Design the wheel that drives the last pinion of a steering servo. It is fixed to that pinion and carries the highest torque of the intermediate wheels. Heights are from the pinion's shoulder, against which the wheel rests.

- Pinion hub: ten involute teeth (module 0.3, shift +0.4) turned down to 3.43 mm, roots at 2.49 mm, 2.2 mm long.
- Driver: 12 teeth, module 0.3, 20 degrees, shift +0.5, 6.74 mm away, longer than the hub. Reduction 2.67.
- Torque: 0.47 N m at the servo's worst load, both ways, without slipping on the hub.
- Room: gears turn at -0.2 and +2.4 mm; a wall stands 5.3 mm from the axis.
- Greased, in a dust-protected case.
- Low cost matters; some wear is accepted. 20,000 a year.

The ratio gives 32 teeth, and the centre distance leaves them unshifted, with a tip diameter of 10.2 mm. The face takes the hub's full 2.2 mm.

The load on the teeth is 0.47 / 0.0048 = 98 N. By Lewis, with a form factor of 0.365 for 32 teeth, their roots bear 98 / (2.2 x 0.3 x 0.365) = 407 MPa at the worst load. Brass would be the cheapest to turn, broach and hob, but that is 31% over its yield of 310, and the teeth could bend for good.

So the wheel is of 42CrMo4 bar, bought quenched and tempered to a yield of 900 MPa, 2.2 times that stress. It is slower to cut than brass, but needs no hardening afterwards, and the grease keeps rust off. The flanks will bed in, and the wheel is a wearing part.

A plain press fit would have to carry 0.47 N m by bite alone. Instead the bore has ten splines that follow the flanks of the hub's teeth. The bore is 3.115 mm between the grooves and 3.415 across them, so the hub is still pressed by 0.015; brass would take 0.03, but steel is twice as stiff. Each flank bears over 0.15 mm of height: 290 N on 3.1 mm² is 93 MPa, well under the steel's yield of 900. A 0.2 chamfer at one end leads the hub in.

The model, in CadQuery:

```python
"""Fourth wheel, drawn upside down: Z = 2.2 is the face that rests on the pinion's shoulder, Z = 0 the far one.

The heights in STAGES are from the servo's underside.
"""

import math
import cadquery as cq

SMALL_LEAD_IN = 0.2
BACKLASH = 0.01  # taken off each gear's teeth
STRETCH = 0.02  # more off those of wheel 1, whose thin rim grows as it is pressed on


class Gear:
    def __init__(self, teeth, shift, backlash=BACKLASH):
        self.teeth, self.shift, self.backlash = teeth, shift, backlash


PRESSURE_ANGLE = 20
MODULE = 0.3  # the finest hob; all five meshes share it
PINIONS = [Gear(10, 0.35), Gear(19, 0), Gear(10, 0.45), Gear(12, 0.5), Gear(10, 0.4)]
WHEELS = [Gear(29, -0.35, BACKLASH + STRETCH), Gear(29, 0), Gear(28, 0), Gear(32, 0), Gear(52, -0.4)]
SLIP = 0.02
HUB_SPLINE = 0.15


class Stage:
    def __init__(self, low, high, wheel_low, wheel_high, hub, pin, pin_length, pin_foot):
        self.low, self.high = low, high
        self.wheel_low, self.wheel_high = wheel_low, wheel_high
        self.hub = hub
        self.pin, self.pin_length, self.pin_foot = pin, pin_length, pin_foot


STAGES = {
    1: Stage(22.4, 24.7, 22.4, 23.2, 5.4, 1.5, 5, 20.8),
    2: Stage(22.3, 24.7, 23.8, 24.7, 3, 1.2, 5, 20.8),
    3: Stage(19.9, 23.6, 22.4, 23.6, 3.5, 1.5, 10, 16),
    4: Stage(14.7, 22.2, 20, 22.2, 3.415, 2, 14.6, 11.8),  # a steel wheel, pressed by 0.015 on its 3.43 hub
}
PRESSURE = math.radians(PRESSURE_ANGLE)


def polar(radius, angle):
    return radius * math.cos(math.radians(angle)), radius * math.sin(math.radians(angle))


def involute(angle):
    return math.tan(angle) - angle


def tip_d(gear):
    return MODULE * (gear.teeth + 2 + 2 * gear.shift)


def base_r(gear):
    return MODULE * gear.teeth / 2 * math.cos(PRESSURE)


def half_tooth(gear, radius):
    """Half the angle that a tooth takes at that radius."""
    roll = math.acos(min(1, base_r(gear) / radius))
    tooth = MODULE * (math.pi / 2 + 2 * gear.shift * math.tan(PRESSURE)) - gear.backlash
    return math.degrees(tooth / (MODULE * gear.teeth) + involute(PRESSURE) - involute(roll))


def tooth_gaps(gear, thick):
    """All the gaps of an involute gear whose first tooth points along +X."""
    tip = tip_d(gear) / 2
    root = tip - 2.25 * MODULE
    start = max(base_r(gear), root)
    middle = 180 / gear.teeth

    def flank_point(radius, side):
        return polar(radius, middle + side * (middle - half_tooth(gear, radius)))

    right, left = [
        [flank_point(r, side) for r in (start, 0.6 * start + 0.4 * tip, tip + 0.01)] for side in (-1, 1)
    ]
    gap = cq.Workplane("XY")
    if root < start:
        gap = gap.moveTo(*flank_point(root, -1)).lineTo(*right[0])
    else:
        gap = gap.moveTo(*right[0])
    gap = (
        gap.threePointArc(right[1], right[2])
        .lineTo(*polar(tip + MODULE, middle))
        .lineTo(*left[2])
        .threePointArc(left[1], left[0])
    )
    if root < start:
        gap = gap.lineTo(*flank_point(root, 1))
    gap = gap.close().extrude(thick).val()
    return cq.Workplane("XY").polarArray(0, 0, 360, gear.teeth).eachpoint(lambda loc: gap.moved(loc))


def spur_gear(gear, thick, hole):
    """A plain spur gear; its bore is chamfered on top, the side that is pressed on first."""
    return (
        cq.Workplane("XY")
        .circle(tip_d(gear) / 2)
        .circle(hole / 2)
        .extrude(thick)
        .faces(">Z")
        .edges(cq.selectors.RadiusNthSelector(0))
        .chamfer(SMALL_LEAD_IN)
        .cut(tooth_gaps(gear, thick))
    )


def hub_grooves(n):
    """The grooves that take the turned-down teeth of pinion n, each as its points from one flank over the crown to the other."""
    gear, crown = PINIONS[n], STAGES[n].hub / 2
    steps = ((crown - HUB_SPLINE - SLIP, -1), (crown, -1), (crown, 0), (crown, 1), (crown - HUB_SPLINE - SLIP, 1))
    return [[polar(r, k * 360 / gear.teeth + side * half_tooth(gear, r)) for r, side in steps] for k in range(gear.teeth)]


n = 4

thick, groove = STAGES[n].wheel_high - STAGES[n].wheel_low, hub_grooves(n)[0]
one = (
    cq.Workplane("XY")
    .moveTo(*groove[1])
    .threePointArc(groove[2], groove[3])
    .lineTo(*groove[4])
    .lineTo(STAGES[n].hub / 4, 0)
    .lineTo(*groove[0])
    .close()
    .extrude(thick)
    .val()
)
grooves = cq.Workplane("XY").polarArray(0, 0, 360, PINIONS[n].teeth).eachpoint(lambda loc: one.moved(loc))
wheel = spur_gear(WHEELS[n - 1], thick, STAGES[n].hub - 2 * HUB_SPLINE).cut(grooves)

result = wheel
```
